A prosthetic leg's calf cover, two nylon shells of about 0.3 kg with their mounts, is held at four points, two on the knee's frame and two on the tube below. This part is the one on the inner side, near the top. Distances are out from the frame's flat flank and back from the leg's centre line; everything lies at one height.

- Frame: two M4 threads in the flank, 3 and 27 mm back. Their button-head screws have 7.6 mm heads.
- Cover: the lugs of front and back shell leave a gap from 10 to 18 mm back. An M4 screw runs through it from back to front, 15 mm out.
- The cover's inner wall is 20.5 mm out at the gap's back edge.
- Only the cover's weight and knocks load it, no body weight.
- Printed shells vary by a few tenths, which must be taken up.
- Rain and sweat. Two hundred a year.

Two screw directions at right angles and a light load suit one printed piece in PA12, dyed to match the cover; no tool is needed.

A foot 5 mm thick, 40 mm long and 16 mm tall lies on the flank, with a hole for each frame screw. From it an arm stands out between them. The arm is 8 mm thick and fills the gap between the lugs, so the cover screw clamps shell, arm and shell together without bending the lugs.

The arm tapers from 12.4 mm where it leaves the foot, and where a knock bends it most, to a round end 9 mm tall. It ends 19.5 mm out, 1 mm short of the cover's wall. The frame screws' heads clear it by 3.2 mm in front and 5.2 mm behind, so both can be reached with a key.

All holes are 4.5 mm for M4 screws, which takes up the print's variation.

The model, in build123d:

```python
"""Inner bracket."""

import math
from collections import namedtuple
from build123d import *

PX = (1, 0, 0)
NY = (0, -1, 0)
SIDES = (1, -1)  # upper and lower corner of the arm's root; +x points out from the flank, the toes point to -y
PITCH = {2.5: 0.45, 3: 0.5, 4: 0.7, 5: 0.8, 6: 1, 8: 1.25}
POINT = math.tan(math.radians(20))
Bore = namedtuple("Bore", "at along d depth kind through lead pitch cone point", defaults=("drill", False, 0, None, 90, POINT))
FRAME_HALF = 28
BRACKET_Z, BRACKET_BOLTS = -120, (3, 27)
SEAM_Y = 18
MOUNT_Z = -228
ARM_THICK = 8
ARM_TALL = 9
COVER_BOLTS = [(43, BRACKET_Z), (-59, BRACKET_Z), (28, MOUNT_Z), (-39, MOUNT_Z)]
BRACKET_FOOT, BRACKET_TALL = 5, 16
SIDE_VIEW, FRONT_VIEW = Plane.YZ, Plane.XZ  # (y, z) and (x, z)


def joined(arcs):
    """A face bounded by arcs (start, middle or None, end) and the straight lines between them."""
    edges = []
    for (a, m, b), (after, _, _) in zip(arcs, arcs[1:] + arcs[:1]):
        if m is not None and (a - b).length > 1e-5:
            edges.append(Edge.make_three_point_arc(a, m, b))
        if (after - b).length > 1e-5:
            edges.append(Edge.make_line(b, after))
    face = Face(Wire(edges))
    return face if face.normal_at().Z > 0 else -face


def outline(corners):
    """A face from corners (u, v) or (u, v, radius)."""
    points, arcs = [Vector(*c[:2]) for c in corners], []
    for k, (p, corner) in enumerate(zip(points, corners)):
        if len(corner) < 3 or not corner[2]:
            arcs.append((p, None, p))
            continue
        back, ahead = (points[k - 1] - p).normalized(), (points[(k + 1) % len(points)] - p).normalized()
        half, r = math.acos(back.dot(ahead)) / 2, corner[2]
        arcs.append((p + back * (r / math.tan(half)), p + (back + ahead).normalized() * (r / math.sin(half) - r), p + ahead * (r / math.tan(half))))
    return joined(arcs)


def belt(circles):
    """The outline round circles (u, v, r) listed anticlockwise; a negative r is a hollow curve."""
    ways = []
    for (u, v, r), (u2, v2, r2) in zip(circles, circles[1:] + circles[:1]):
        ways.append(math.atan2(v2 - v, u2 - u) - math.acos(max(-1, min(1, round((r - r2) / math.hypot(u2 - u, v2 - v), 12)))))
    arcs = []
    for (u, v, r), start, end in zip(circles, ways[-1:] + ways[:-1], ways):
        sweep = (end - start) % math.tau if r > 0 else -((start - end) % math.tau)
        arcs.append(tuple(Vector(u + r * math.cos(a), v + r * math.sin(a)) for a in (start, start + sweep / 2, end)))
    return joined(arcs)


def pitch_of(hole):
    return hole.pitch or PITCH[hole.d]


def pilot_of(hole):
    """Diameter and full depth of the drill that goes first."""
    if hole.kind == "tap":
        return round(hole.d - pitch_of(hole), 2), hole.depth + 2 * pitch_of(hole)
    return (round(hole.d - 0.2, 1), hole.depth + 0.8) if hole.kind == "ream" else (hole.d, hole.depth)


def cut_holes(holes):
    """Takes the holes out of the piece that is being built."""
    for hole in holes:
        r, (pilot, drilled) = hole.d / 2, pilot_of(hole)
        wall = [(r + hole.lead, 0), (r, hole.lead / math.tan(math.radians(hole.cone / 2)))] if hole.lead else [(r, 0)]
        wall.append((r, hole.depth))
        if hole.through or hole.kind == "bore":
            wall.append((0, hole.depth))
        else:
            wall += [(pilot / 2, hole.depth), (pilot / 2, drilled)] * (hole.kind != "drill") + [(0, drilled + pilot / 2 * hole.point)]
        add(Plane(hole.at, z_dir=hole.along) * Solid.revolve(FRONT_VIEW * outline([(0, 0), *wall]), 360, Axis.Z), mode=Mode.SUBTRACT)


reach = COVER_BOLTS[0][0] - FRAME_HALF

with BuildPart() as bracket:
    extrude(SIDE_VIEW * belt([(BRACKET_BOLTS[0], 0, BRACKET_TALL / 2), (BRACKET_BOLTS[1], 0, BRACKET_TALL / 2)]), amount=math.copysign(BRACKET_FOOT, reach), dir=PX)
    root = [(0, s * math.copysign(BRACKET_TALL / 2 - 1, reach), 0) for s in SIDES]
    extrude(Pos(0, SEAM_Y, 0) * FRONT_VIEW.location * belt([*root, (reach, 0, ARM_TALL / 2)]), amount=ARM_THICK, dir=NY)
    cut_holes([Bore((reach, SEAM_Y, 0), NY, 4.5, ARM_THICK, through=True), *(Bore((0, y, 0), (math.copysign(1, reach), 0, 0), 4.5, BRACKET_FOOT, through=True) for y in BRACKET_BOLTS)])

result = bracket.part
```
